A six-axis arm needs a foot between its first joint and the plate it stands on. Angles are from the side where the cable arrives.

1. Plate below: four M8 threads on a radius of 83 mm at 45°, 135°, 225° and 315°. Two Ø8 dowels stand out by 8 mm at 0° and 180° on the same radius.
2. Joint above: a Ø129.94 spigot, 14 mm long. It has ten radial M5 threads, 7.5 mm below the foot's top, at 18° and every 36° on. A Ø6 dowel stands 4 mm out of it at 0°, 5 mm below the top.
3. A cable connector with an M20 mounting thread and a Ø23 collar screws in at 0°. Its wires turn upward inside and on into the joint.
4. Load: 445 Nm of twist from the joint's motor, and up to 690 Nm when its brake stops the arm. The next joint can tilt the foot with as much.
5. The arm must return to the same position after removal. 200 a year.

Nearly every surface is round, so the foot is turned from thick 6061 tube, then bored and slotted on the mill. It is 68 mm high, with a Ø120 bore for the wires.

The top is a socket Ø130 and 14 mm deep with an 8 mm wall, thick enough to sink the countersunk M5 heads. A slot in the rim takes the joint's dowel. The connector's hole is 40 mm up, so its top edge at 50 mm stays below the socket's floor at 54 mm. On the bare wall the connector's collar would have no flat seat: the round falls away by 0.9 mm at its sides, and the flare stands out by 0.5 mm at its lower edge. A spot face of Ø24, 1 mm deep, therefore surrounds the hole. It reaches up to 52 mm, still below the socket's floor.

Downward the body flares from Ø146 to Ø186, which gives the M8 heads their seats outside the wall.

Two close round holes would fix the distance between the dowels twice. One hole is therefore round, and the other is a slot of 8.04 × 9.04 mm that points at it: it clocks the arm and leaves ±0.5 mm along the line.

With an estimated 15 kN in each screw, friction holds 4 × 15,000 × 0.15 × 0.083 = 747 Nm. That is only 8% over the brake's 690 Nm, so the dowels stand by: 690 / (2 × 0.083) = 4.2 kN on each presses its 8 × 8 mm with 65 MPa, and 6061-T6 yields at 276. A tilt of 690 Nm also pulls with 4.2 kN at most on one screw, well under its 15 kN.

The model, in build123d:

```python
"""Foot."""

from functools import cache
from build123d import *

CLEAR = {2.5: 2.9, 3: 3.4, 4: 4.5, 5: 5.5, 6: 6.6, 8: 9, 10: 11}
COUNTERBORE = {2.5: 5, 3: 6, 4: 8, 5: 10, 6: 11, 8: 14}
PILOT = 0.02  # play on each side of a dowel in its slot
DOWEL_FLOAT = 0.5  # each way along the slot of a dowel that only clocks a piece
SUNK = 0.3  # a countersunk head under a round face


class LARGE:
    """Base, shoulder and elbow."""
    name = "Large"
    r, face, rear = 75, 90, 77  # barrel; output plane and cap seam from the branch's axis
    branch_r, branch, blend = 73, 90, 2.5
    band, band_t, band_grip, band_wall = 14.5, 1.5, 1, 2.5
    cap, cap_r, cap_wall, cap_round, cap_dish = 27, 69, 4, 4, 2
    cap_screw, cap_screw_r, cap_seat = (4, 20), 68, 10
    lip, lip_r, cap_land, pilot_wall = 16, 63, 1.5, 2
    wall, throat_r, rib = 4, 60, (1, 7)
    spigot_r, socket, ring_screw, ring_screws, ring_at, key, key_at = 65, 14, (5, 16), 10, 7.5, (6, 12), 5
    land_r, pocket_r, web, flange_rear, seal = 63, 56, -92, -82, 6
    out_ring, out_r, out_screw, out_screws, out_screw_r = (-84, -64), 55.5, (10, 20), 8, 27.5  # size 32 strain wave unit
    race, race_r, roller = -67, 61.3, 4.9  # its crossed rollers
    case, case_r, rim, bore_r = (-80, -40), 55, (-76, -62), 71
    rim_screw, rim_screws, rim_screw_r, shelf, shelf_r = (5, 25), 12, 66, -48, 57
    ratio, spline, pitch_r, recess_r = 120, -26, 40.6, 44
    plate, can_r, can_floor, can_rear, can_screw, can_screw_r = 5, 48, 25, 35, (4, 18), 51.5
    stator_r, stack, turns, rotor_r, rotor_bore = 45, (-11, 18), 6, 28.5, 16
    bearing, bearing_size, front_bearing, rear_bearing = "6805", (25, 37, 7), -22.5, 24
    tube_bearing, tube_bearing_size, gear_seal, motor_seal = "6703", (17, 23, 4), (22, 28, 4), (25, 32, 4)
    shaft_bore, flat, tube_r, tube_wall = 9.5, 0.8, 9, 2
    brake_r, brake_rear, brake_screw, brake_screw_r, lining_r, spacer_r = 47, 52, (4, 25), 41, 35, 31
    disc_r, track_r, neck_r, neck_screw = (13, 22.5), 18.4, 12.5, 79.5  # encoder discs with 32 pole pairs, poles 2 wide
    board_r, plug_r, plug, plug_hole, pole_pitch, bus_pitch = 52, 45, (6.2, 15), 4, 6.8, 6.8
    wire, spread, cable_r, post = 3.3, 2.8, 53, 16  # 4 mm2 in PTFE
    motor_lead, lead_pitch, lead_r, lead_slot, lead_slot_r = 3.3, 5.4, 40.5, (24, 10), 38
    heat_block, heat_r = (15, 20), 25.6
    chamfer = 0.5


FOOT_R, FOOT_H, FOOT_RIM, FOOT_SEAT, FOOT_BOLT_R, FOOT_GLAND = 93, 68, 10, 12, 83, 40
FOOT_DOWEL, FOOT_DOWEL_DEPTH = (8, 20), 9
X = Vector(1, 0, 0)
Y = Vector(0, 1, 0)
DOWN = (Align.CENTER, Align.CENTER, Align.MAX)
FLIP = Rot(180, 0, 0)
CUT = Mode.SUBTRACT


def frame(origin, z, x):
    return Plane(origin=origin, z_dir=z, x_dir=x).location


def bolt_circle(r, count, z, start=0, flip=False):
    """Seats on a circle; each one's z points out of the hole."""
    return [Rot(0, 0, start + 360 * k / count) * Pos(r, 0, z) * (FLIP if flip else Location()) for k in range(count)]


def radial(r, count, z):
    return [Rot(0, 0, 360 * (k + 0.5) / count) * Pos(r, 0, z) * Rot(0, 90, 0) for k in range(count)]


def half_section(*corners):
    """Half of a round piece, from corners (r, z); a third number is a chamfer or, if negative, a fillet."""
    with BuildSketch(Plane.XZ) as sketch:
        Polygon(*[c[:2] for c in corners], align=None)
        for r, z, size in [c for c in corners if len(c) == 3]:
            corner = sketch.vertices().sort_by_distance((r, z, 0))[0]
            chamfer(corner, size) if size > 0 else fillet(corner, -size)
    return sketch.sketch


def turned(section):
    with BuildPart() as part:
        revolve(section, Axis.Z)
    return part.part


def drill(seats, d, depth, above=0):
    with Locations(*[seat * Pos(0, 0, above) for seat in seats]):
        Cylinder(d / 2, depth + above, align=DOWN, mode=CUT)


def dowel_slot(seat, d, depth):
    """Fits an ISO 2338 dowel across, and leaves it free along the seat's x, in line with what centres the piece."""
    with BuildSketch(Plane(seat)) as slot:
        SlotCenterToCenter(2 * DOWEL_FLOAT, d + 2 * PILOT)
    extrude(slot.sketch, -depth, mode=CUT)


def counterbore(seats, d, depth, above):
    """Clearance holes under seats for cap screws, with room for the heads above them."""
    drill(seats, CLEAR[d], depth)
    drill(seats, COUNTERBORE[d], 0, above)


def countersink(seats, d, depth, above=SUNK + 0.03):
    """For ISO 10642 heads that are level with the seats."""
    hole, rim = CLEAR[d] / 2, 1.12 * d + above
    tool = turned(half_section((0, above + 1), (rim, above + 1), (rim, above), (hole, above + hole - rim), (hole, -depth), (0, -depth)))
    with Locations(*seats):
        add(tool, mode=CUT)


def socket_seats(j, bare=False):
    """The radial screws of a socket whose mouth is at z = 0 and faces +z. A bare socket, like the foot's, has no cover over the screw heads."""
    return radial(j.branch_r - (0 if bare else j.band_t) - SUNK, j.ring_screws, -j.ring_at)


def slot_depth(j):
    return j.key_at + j.key[0] / 2 + 0.5


def cut_key_slot(j, mouth=Location()):
    with Locations(mouth * Pos(j.spigot_r - 1, 0)):
        Box(j.branch_r - j.spigot_r + 2, j.key[0] + 2 * PILOT, slot_depth(j), align=(Align.MIN, Align.CENTER, Align.MAX), mode=CUT)


def socket_corners(j):
    """A bare socket's section, from its floor over the mouth."""
    return (j.spigot_r, -j.socket), (j.spigot_r, 0, j.chamfer), (j.branch_r, 0, j.chamfer)


def foot_section():
    j = LARGE
    return half_section((j.throat_r, -FOOT_H), (j.throat_r, -j.socket), *socket_corners(j), (j.branch_r, FOOT_RIM + 13 - FOOT_H, -18), (FOOT_R, FOOT_RIM - FOOT_H, -4), (FOOT_R, -FOOT_H, 0.5))


def foot_seats(z):
    return bolt_circle(FOOT_BOLT_R, 4, z, 45)


FOOT_PORT = frame((LARGE.branch_r, 0, FOOT_GLAND - FOOT_H), X, Y)
FOOT_HOLE, FOOT_SLOT = bolt_circle(FOOT_BOLT_R, 2, -FOOT_H, flip=True)  # one dowel places the arm, the other clocks it


@cache
def make_foot():
    with BuildPart() as part:
        revolve(foot_section(), Axis.Z)
        counterbore(foot_seats(FOOT_SEAT - FOOT_H), 8, FOOT_SEAT, FOOT_H / 2)
        drill([FOOT_HOLE], FOOT_DOWEL[0], FOOT_DOWEL_DEPTH)
        dowel_slot(FOOT_SLOT, FOOT_DOWEL[0], FOOT_DOWEL_DEPTH)
        countersink(socket_seats(LARGE, bare=True), LARGE.ring_screw[0], 9)
        cut_key_slot(LARGE)
        drill([FOOT_PORT], 20, 15, 4)
        drill([FOOT_PORT], 24, 1, 4)  # spot face for the connector's collar
    return part.part


result = make_foot()
```
